Needed: the dry box for a pool robot's motors, 2 m under water at 35 °C, 30,000 a year. Datum: x from the middle, y rearward, z up from the pool floor. Below z 106 stay within x ±120, y 22 to 141, above z 43.

- Two gear motors, Ø36, 86 long, along x at (y 61, z 66.5), faces x ±94.8, nose Ø16. Brackets screw down, with 3.5 mm screws, at x ±60.8 and ±72.8, y 92, z 65.5. Shaft seals 8 x 22 x 7. Beyond them the couplings, Ø16, start at x ±111.
- Lid at z 128: 3.5 mm screws at x ±20, ±60, ±97 on y 27.4 and 147.9, and at (±111.5, 90); O-ring cord 3.
- Pump motor Ø54 hangs at (0, 106.5) down to z 48. It sheds 21 W through a Ø43 pad into a metal plate 68 x 58 under the floor: O-ring 48 x 2, 3.5 mm screws ±27, ±21 from its centre.
- Tub bosses Ø8.4, tops z 124, at (±131.5, 33), (±131.5, 122), for 4.2 mm screws.
- Desiccant pouch 46 x 28 x 8.

Leaks are the main risk, so I allow no screw through a wall. Brackets and heat plate screw into blind bosses, and the lid's screws stand outside its O-ring.

PP with 30% glass takes up little water and stays stiff. At 2 m the long wall, 80 mm high and 3 mm thick, sees about 0.5 x 0.02 x 80² / 3² = 7 MPa. The floor is as thin and 97 mm wide, so it sees more: 0.5 x 0.02 x 97² / 3² = 10 MPa, against a short-term strength of some 70 MPa.

Each drive end has one stepped bore, formed by a slide. The motor's nose centres in the 16 mm part and the seal stops on the shoulder of the 22 mm part, so seal and shaft share an axis.

The O-ring grooves are 2.3 mm deep for the 3 mm cord and 1.5 mm for the 2 mm cord, which squeezes them 23 and 25%. A 44.5 mm window in the floor lets the heat pad touch the plate.

Four ears carry the box on the tub. One front ear has a round cup and the other a slotted one, so the box is located without being forced. A low fence grips the desiccant pouch.

CAD program (FreeCAD, mm):

```python
"""Motor box. No screw passes through its walls."""

import math
import FreeCAD as App
import Part
from FreeCAD import Vector

DRAFT = 1  # degrees, on ears, fence and small ribs; the box's walls have BOX_DRAFT
RIB_DRAFT = 0.6  # degrees, on round bosses, cored holes and the ribs between the brackets' bosses
ROOT_R = 1
PILOT = {2.9: 2.3, 3.5: 2.8, 4.2: 3.4}  # mouths of the cored holes for thread-forming screws
CLEAR = {2.9: 3.3, 3.5: 4, 4.2: 4.8}
MODULE = 1.5
SPOOL_TEETH = 17
IDLER_TEETH = 18
PINION_TEETH = 18
SPOOL = (78, 22)


def centres(teeth, mate, module=MODULE):
    return module * (teeth + mate) / 2


def toward(a, angle, distance):
    return (a[0] + distance * math.cos(math.radians(angle)), a[1] + distance * math.sin(math.radians(angle)))


def mirrored(*spots):
    return [(side * x, y) for x, y in spots for side in (1, -1)]


FRONT_IDLER = toward(SPOOL, 138, centres(SPOOL_TEETH, IDLER_TEETH))
MOTOR = toward(FRONT_IDLER, 84.7, centres(IDLER_TEETH, PINION_TEETH))
BOX_X, BOX_Y, BOX_CORNER, BOX_WALL, BOX_DRAFT = 99.6, (39.3, 136), 5, 3, 0.75
BOX_Z = 44.5
BOX_TOP = 128
BOX_FLANGE_T = 4
BOX_FLANGE_W = 15.5
BOX_FLOOR = BOX_Z + BOX_WALL
BOX_FLARE = (BOX_TOP - BOX_Z - BOX_WALL) * math.tan(math.radians(BOX_DRAFT))
ORING_AT = 3.6
GROOVE_W = 4
GROOVE_DEEP = 2.3
LID_SCREW_AT = 10.8
LID_SCREWS = mirrored(*[(x, y) for x in (20, 60, 97) for y in (BOX_Y[0] - BOX_FLARE - LID_SCREW_AT, BOX_Y[1] + BOX_FLARE + LID_SCREW_AT)], (BOX_X + BOX_FLARE + LID_SCREW_AT, 90))
EARS, EAR_W = mirrored((131.5, 33), (131.5, 122)), 14
MOTOR_FACE = 94.8
MOTOR_D = 36
GEARBOX_L = 33
MOTOR_CAN_L = 47
MOTOR_NOSE_D = 16
BRACKET_T = 2
BRACKET_TAB = (22, 40)
BRACKET_HOLES = (22, 34)
BRACKET_SCREWS = mirrored(*[(MOTOR_FACE - inward, MOTOR[0] + sum(BRACKET_TAB) / 2) for inward in BRACKET_HOLES])
SEAL_OD = 22
SEAL_SEAT = 102.5
SEAL_BOSS_END = 110
PUMP = (0, 106.5)
HEAT_PAD_D = 43
HEAT_RING = (48, 2)
HEAT_GROOVE = (2.7, 1.5)
HEAT_HOLES = mirrored((27, 21), (27, -21))
HEAT_SCREWS = [(PUMP[0] + x, PUMP[1] + y) for x, y in HEAT_HOLES]
POUCH, POUCH_SIZE = (-64, 117.5), (46, 28, 8)
UP = Vector(0, 0, 1)


def slope(degrees):
    return math.tan(math.radians(degrees))


def pegs(spots, root, tip, d, draft=RIB_DRAFT):
    """Round bosses or cored holes along z, d across at the tip and wider toward the root."""
    height = abs(tip - root)
    way = Vector(0, 0, 1 if tip > root else -1)
    if draft:
        return [Part.makeCone(d / 2 + height * slope(draft), d / 2, height, Vector(x, y, root), way) for x, y in spots]
    return [Part.makeCylinder(d / 2, height, Vector(x, y, root), way) for x, y in spots]


def pilots(spots, mouth, end, screw):
    """Cored holes for thread-forming screws; they narrow from the mouth by the draft."""
    holes = pegs(spots, mouth, end, PILOT[screw] - 2 * abs(end - mouth) * slope(RIB_DRAFT))
    return holes + pegs(spots, mouth, mouth + math.copysign(0.5, end - mouth), PILOT[screw] - 0.1, 45)


def outline(x0, x1, y0, y1, z, corner):
    """A rectangle at height z, with round corners if corner is not 0."""
    if not corner:
        return Part.makePolygon([Vector(x, y, z) for x, y in ((x0, y0), (x1, y0), (x1, y1), (x0, y1), (x0, y0))])
    turns = (
        (x1 - corner, y0 + corner, 270),
        (x1 - corner, y1 - corner, 0),
        (x0 + corner, y1 - corner, 90),
        (x0 + corner, y0 + corner, 180),
    )
    arcs = [Part.makeCircle(corner, Vector(x, y, z), UP, a, a + 90) for x, y, a in turns]
    sides = [Part.makeLine(a.Vertexes[-1].Point, b.Vertexes[0].Point) for a, b in zip(arcs, arcs[1:] + arcs[:1])]
    return Part.Wire([edge for pair in zip(arcs, sides) for edge in pair])


def blocks(boxes, root, tip, corner=0.0, draft=DRAFT):
    """Pads, ribs or pockets along z. Each box (x0, x1, y0, y1) is their size at the root; they narrow toward the tip."""
    inset = abs(tip - root) * slope(draft)
    solids = []
    for x0, x1, y0, y1 in boxes:
        x0, x1 = sorted((x0, x1))
        y0, y1 = sorted((y0, y1))
        wide = outline(x0, x1, y0, y1, root, corner)
        narrow = outline(x0 + inset, x1 - inset, y0 + inset, y1 - inset, tip, corner - inset if corner else 0)
        solids.append(Part.makeLoft([wide, narrow], True, True))
    return solids


def about(spots, width, length):
    return [(x - width / 2, x + width / 2, y - length / 2, y + length / 2) for x, y in spots]


def both_sides(x0, x1, y0, y1):
    return [(x0, x1, y0, y1), (-x1, -x0, y0, y1)]


def edges_at(shape, z):
    return [e for e in shape.Edges if abs(e.CenterOfMass.z - z) < 0.01]


def blend(shape, spots, z, radius=ROOT_R):
    """Rounds the corners in which round bosses meet the face at height z."""
    roots = [e for e in edges_at(shape, z) if any(math.hypot(e.CenterOfMass.x - x, e.CenterOfMass.y - y) < 0.5 for x, y in spots)]
    return shape.makeFillet(radius, roots)


def box_plan(out):
    """The motor box's outline at its top, this far outside the inner wall."""
    out += BOX_FLARE
    return [(-BOX_X - out, BOX_X + out, BOX_Y[0] - out, BOX_Y[1] + out)], BOX_CORNER + out


def box_block(out, root, tip, draft=BOX_DRAFT):
    boxes, corner = box_plan(out)
    return blocks(boxes, root, tip, corner, draft)[0]


def on_axis(side, x):
    """Start and direction of a feature on a gear motor's axis, pointing outboard."""
    return Vector(side * x, *MOTOR), Vector(side, 0, 0)


under, (bore, cord), (groove_w, groove_deep) = BOX_TOP - BOX_FLANGE_T, HEAT_RING, HEAT_GROOVE
box = box_block(BOX_WALL, BOX_TOP, BOX_Z)
box = box.makeFillet(1.5 * BOX_WALL, edges_at(box, BOX_Z))
box = box.fuse(box_block(BOX_FLANGE_W, BOX_TOP, under)).removeSplitter()
box = box.makeFillet(BOX_WALL / 2, [e for e in edges_at(box, under) if abs(e.CenterOfMass.x) < BOX_X + 6 and BOX_Y[0] - 6 < e.CenterOfMass.y < BOX_Y[1] + 6])
box = box.fuse(blocks(about([(x - math.copysign(12, x), y) for x, y in EARS], 24 + EAR_W, EAR_W), BOX_TOP, under, 5.5)).removeSplitter()

# a round and a slotted cup locate the unit on the tub's front bosses
box = box.fuse(pegs(EARS[:2], under, under - 2.5, 12.8)).removeSplitter()
x, y = EARS[1]
r, half = 8.6 / 2, (9.6 - 8.6) / 2
slot = Part.Wire([
    Part.makeCircle(r, Vector(x + half, y, under), UP, -90, 90),
    Part.makeLine(Vector(x + half, y + r, under), Vector(x - half, y + r, under)),
    Part.makeCircle(r, Vector(x - half, y, under), UP, 90, 270),
    Part.makeLine(Vector(x - half, y - r, under), Vector(x + half, y - r, under)),
])
box = box.cut(pegs(EARS[:1], under, under - 3, 8.6, 0) + [Part.Face(slot).extrude(Vector(0, 0, -3))])

box = box.fuse(pegs(LID_SCREWS, under + 1, under - 10, 7.4)).removeSplitter()
box = blend(box, LID_SCREWS, under, 0.6)
lid_ribs = [(x - 1, x + 1, y, BOX_Y[y > MOTOR[0]] + math.copysign(2, y - MOTOR[0])) if abs(x) < BOX_X else (x, math.copysign(BOX_X + 2, x), y - 1, y + 1) for x, y in LID_SCREWS]
box = box.fuse(blocks(lid_ribs, under + 1, under - 9)).removeSplitter()

for side in (1, -1):
    boss = Part.makeCone(SEAL_OD / 2 + 3, SEAL_OD / 2 + 2.8, SEAL_BOSS_END - BOX_X - 1, *on_axis(side, BOX_X + 1))
    box = box.fuse(boss).removeSplitter()
    root = [e for e in box.Edges if BOX_X + 2 < side * e.CenterOfMass.x < BOX_X + 5 and math.hypot(e.CenterOfMass.y - MOTOR[0], e.CenterOfMass.z - MOTOR[1]) < SEAL_OD / 2 + 4]
    box = box.makeFillet(BOX_WALL / 2, root)

room = box_block(0, BOX_TOP, BOX_FLOOR)
box = box.cut(room.makeFillet(BOX_WALL / 2, edges_at(room, BOX_FLOOR)))

for side in (1, -1):  # the gear motor's nose and the seal share a stepped bore, on whose shoulder the seal stops
    box = box.cut(Part.makeCylinder(MOTOR_NOSE_D / 2 + 0.03, 20, *on_axis(side, MOTOR_FACE)))
    box = box.cut(Part.makeCylinder(SEAL_OD / 2, 20, *on_axis(side, SEAL_SEAT)))
    box = box.cut(Part.makeCone(SEAL_OD / 2, SEAL_OD / 2 + 0.3, 0.6, *on_axis(side, SEAL_BOSS_END - 0.6)))

# bosses for the gear motors' brackets, and ribs on which the motors lie
seat = MOTOR[1] - BRACKET_T / 2
box = box.fuse(pegs(BRACKET_SCREWS, BOX_FLOOR - 0.5, seat, 7.4)).removeSplitter()
box = blend(box, BRACKET_SCREWS, BOX_FLOOR)
(outer, y), _, (inner, _), _ = BRACKET_SCREWS
box = box.fuse(blocks(both_sides(inner - 9, outer, y - 1.1, y + 1.1), BOX_FLOOR - 0.5, seat - 3, draft=RIB_DRAFT)).removeSplitter()
box = box.cut(pilots(BRACKET_SCREWS, seat, BOX_FLOOR + 1, 3.5))
box = box.fuse(blocks(about(mirrored((MOTOR_FACE - GEARBOX_L - MOTOR_CAN_L + 12, MOTOR[0])), 2, 14), BOX_FLOOR - 0.5, MOTOR[1] - MOTOR_D / 2 + 0.1)).removeSplitter()

groove = box_block(ORING_AT + GROOVE_W / 2, BOX_TOP, BOX_TOP - GROOVE_DEEP)
groove = groove.cut(box_block(ORING_AT - GROOVE_W / 2, BOX_TOP - GROOVE_DEEP, BOX_TOP))
box = box.cut(groove)
box = box.cut(pilots(LID_SCREWS, BOX_TOP, under - 8, 3.5))
box = box.cut(pegs(EARS, under - 1, BOX_TOP + 1, CLEAR[4.2], 0))

# window under the pump motor, with the groove and the blind bosses of the heat plate
box = box.cut(pegs([PUMP], BOX_FLOOR + 0.5, BOX_Z - 0.5, HEAT_PAD_D + 1.5))
ring = pegs([PUMP], BOX_Z, BOX_Z + groove_deep, bore + cord + groove_w)[0]
ring = ring.cut(pegs([PUMP], BOX_Z + groove_deep, BOX_Z, bore + cord - groove_w)[0])
box = box.cut(ring)
box = box.fuse(pegs(HEAT_SCREWS, BOX_FLOOR - 0.5, BOX_Z + 14.5, 7.4)).removeSplitter()
box = blend(box, HEAT_SCREWS, BOX_FLOOR)
box = box.cut(pilots(HEAT_SCREWS, BOX_Z, BOX_Z + 12, 3.5))

# fence into which the desiccant is pressed
fence = about([POUCH], POUCH_SIZE[0] + 4.2, POUCH_SIZE[1] + 4.2)
box = box.fuse(blocks(fence, BOX_FLOOR - 0.5, BOX_FLOOR + 7, 5)).removeSplitter()
x0, x1, y0, y1 = fence[0]
box = box.makeFillet(0.6, [e for e in edges_at(box, BOX_FLOOR) if x0 - 0.1 < e.CenterOfMass.x < x1 + 0.1 and y0 - 0.1 < e.CenterOfMass.y < y1 + 0.1])
nest = blocks(about([POUCH], POUCH_SIZE[0] - 0.06, POUCH_SIZE[1] - 0.06), BOX_FLOOR + 11, BOX_FLOOR, 2.9, draft=0)[0]
box = box.cut(nest.makeFillet(ROOT_R, edges_at(nest, BOX_FLOOR)))

result = box.removeSplitter()
Part.show(result)
```
